- Job: closes one end of a servo motor's magnet rotor and gives metal to drill away when the rotor is balanced.
- Shaft seat: 38.04 mm. The ring must stay tight with the rotor 100 K above shop temperature.
- Along the shaft: 8 mm between the core's end face and a stop, which is a 44 mm collar or a circlip.
- Core: 67 mm across, with magnets on it out to 74 mm. Their ends must not be bridged magnetically.
- The rotor is pushed through a 76 mm bore with the ring on it.
- Speed 3,000 rpm; correction up to 30 g mm at each end.
- 5,000 a year, two per motor.

Steel would bridge the magnets' ends, so the ring is aluminium 6061-T6. It is a plain round piece, turned from tube, with 0.5 mm chamfers.

Aluminium grows more than the steel shaft, and that sets the fit. The bore is 37.96 mm, 0.08 mm tight. At 100 K, 38 × 100 × 11e-6 = 0.042 mm is lost and about half the grip remains.

The outside is 72 mm. It covers most of the magnets' end faces and still passes the 76 mm bore with 2 mm all round. The full 8 mm width is used. A 6 mm hole drilled 6 mm deep at radius 30 mm removes 0.46 g, or 14 g mm, so three holes correct the worst rotor.

CAD program (CadQuery, mm):

```python
"""Balance ring."""

import cadquery as cq

BALANCE_BORE, BALANCE_D, BALANCE_T = 37.96, 72, 8


def make_ring(bore, outside, width, edge):
    """A plain ring with chamfered edges."""
    return (
        cq.Workplane("XY")
        .circle(outside / 2)
        .circle(bore / 2)
        .extrude(width)
        .faces("<Z or >Z")
        .edges()
        .chamfer(edge)
    )


BALANCE_RING = (BALANCE_BORE, BALANCE_D, BALANCE_T, 0.5)

result = make_ring(*BALANCE_RING)
```
